Where a drone's leg meets its landing skid, a joint is needed that fitters can undo to replace a bent tube.

1. Skid: tube 30 mm in diameter, running straight through.
2. Leg: tube 30 x 1 mm, square to the skid, its end 18 mm from the skid's axis. The leg leans out 18 degrees from upright, about the skid's axis.
3. Landing load: 1.7 kN upward from the skid into the leg.
4. The ground is 25 mm below the skid's axis.
5. The same part must serve all four corners, in mud and rain.
6. 480 a year.

Since the leg leans about the skid's own axis, a plain right-angled tee fits every corner: it is simply turned on the skid before clamping.

Two crossing sleeves with ears suit investment casting in A356. The bores are cored, then machined to 30.1 mm. The skid's sleeve is 44 mm long and 36 mm across, which keeps it 7 mm off the ground. The leg enters 32 mm deep and stands on a web about 3 mm thick over the skid's bore. A landing presses its end there with 1.7 kN x cos 18° / 91 mm² = 18 MPa, so the clamps don't carry it.

Glue would make a bent tube cost a joint. Instead both sleeves are slit by 1.5 mm and pinched by M4 screws, two on the skid and one on the leg. The screws thread into the ears, so there are no loose nuts.

CAD program (CadQuery, mm):

```python
"""Tee. The origin is on the skid's axis, which runs along y; z runs up the leg, 18 degrees from upright."""

import cadquery as cq

SLEEVE_D = 35
TUBE_SEAT = 30.1  # takes the tubes as delivered; the screws close the play
CAST_LEAD_IN = 0.7
CLEAR = {3: 3.4, 4: 4.5, 5: 5.5, 6: 6.6}
LEG_START = 18
TEE_FILLET = 1
TEE_D, TEE_L, TEE_H, SLIT = 36, 44, 50, 1.5
EAR_REACH, EAR_SCREW_X, EAR_W, LEG_EAR_Z, LEG_EAR_H, SKID_EAR_Y = 28, 22.5, 14, 38, 16, 14

SKID_EAR_SCREWS = [(-EAR_SCREW_X, -SKID_EAR_Y), (-EAR_SCREW_X, SKID_EAR_Y)]
EAR_HEAD = 5.5  # the screws' heads bear this far from the middle of the slit
SLIT_END_D, SLIT_END_X = 63, -42  # the leg's slit runs out in an arc
EAR_TAIL = EAR_W - EAR_HEAD


def tee_casting():
    skid_ear = (
        cq.Workplane("XY", origin=(-EAR_REACH / 2, 0, -EAR_HEAD))
        .rect(EAR_REACH, TEE_L - 4)
        .extrude(EAR_W)
        .edges("|Z")
        .fillet(5)
    )
    leg_ear = (
        cq.Workplane("XZ", origin=(-EAR_REACH / 2, EAR_TAIL, LEG_EAR_Z))
        .rect(EAR_REACH, LEG_EAR_H)
        .extrude(EAR_W)
        .edges("|Y")
        .fillet(5)
    )
    # only the inside corners lie wholly within this box
    inside_corners = cq.selectors.BoxSelector(
        (-TEE_D / 2 - 1, -TEE_L / 2 + 1, -TEE_D / 2 - 1),
        (TEE_D / 2 + 1, TEE_L / 2 - 1, TEE_H - 1),
        boundingbox=True,
    )
    return (
        cq.Workplane("XZ", origin=(0, TEE_L / 2, 0))
        .circle(TEE_D / 2)
        .extrude(TEE_L)
        .union(cq.Workplane("XY").circle(SLEEVE_D / 2).extrude(TEE_H))
        .union(skid_ear)
        .union(leg_ear)
        .edges(inside_corners)
        .fillet(TEE_FILLET)
    )


def make_tee():
    skid_seat = cq.Workplane("XZ", origin=(0, TEE_L / 2, 0)).circle(TUBE_SEAT / 2).extrude(TEE_L)
    leg_seat = cq.Workplane("XY", origin=(0, 0, LEG_START)).circle(TUBE_SEAT / 2).extrude(TEE_H - LEG_START)
    skid_slit = cq.Workplane("XY").box(2 * EAR_REACH, TEE_L, SLIT).translate((-EAR_REACH, 0, 0))
    leg_slit = (
        cq.Workplane("XZ", origin=(SLIT_END_X, SLIT / 2, LEG_EAR_Z + TEE_H / 2))
        .slot2D(TEE_H + SLIT_END_D, SLIT_END_D, 90)
        .extrude(SLIT)
    )
    under_skid_ear = cq.Workplane(cq.Plane(origin=(0, 0, -EAR_HEAD), xDir=(1, 0, 0), normal=(0, 0, -1)))
    beside_leg_ear = cq.Workplane("XZ", origin=(0, -EAR_HEAD, 0))
    return (
        tee_casting()
        .cut(skid_seat)
        .cut(leg_seat)
        .faces("<Y or >Y or >Z")
        .edges(cq.selectors.RadiusNthSelector(0))
        .chamfer(CAST_LEAD_IN)
        .cut(skid_slit)
        .cut(leg_slit)
        .copyWorkplane(under_skid_ear)
        .pushPoints(SKID_EAR_SCREWS)
        .cboreHole(4, CLEAR[4], EAR_HEAD, EAR_W)
        .copyWorkplane(beside_leg_ear)
        .pushPoints([(-EAR_SCREW_X, LEG_EAR_Z)])
        .cboreHole(4, CLEAR[4], EAR_HEAD, EAR_W)
    )


result = make_tee()
```
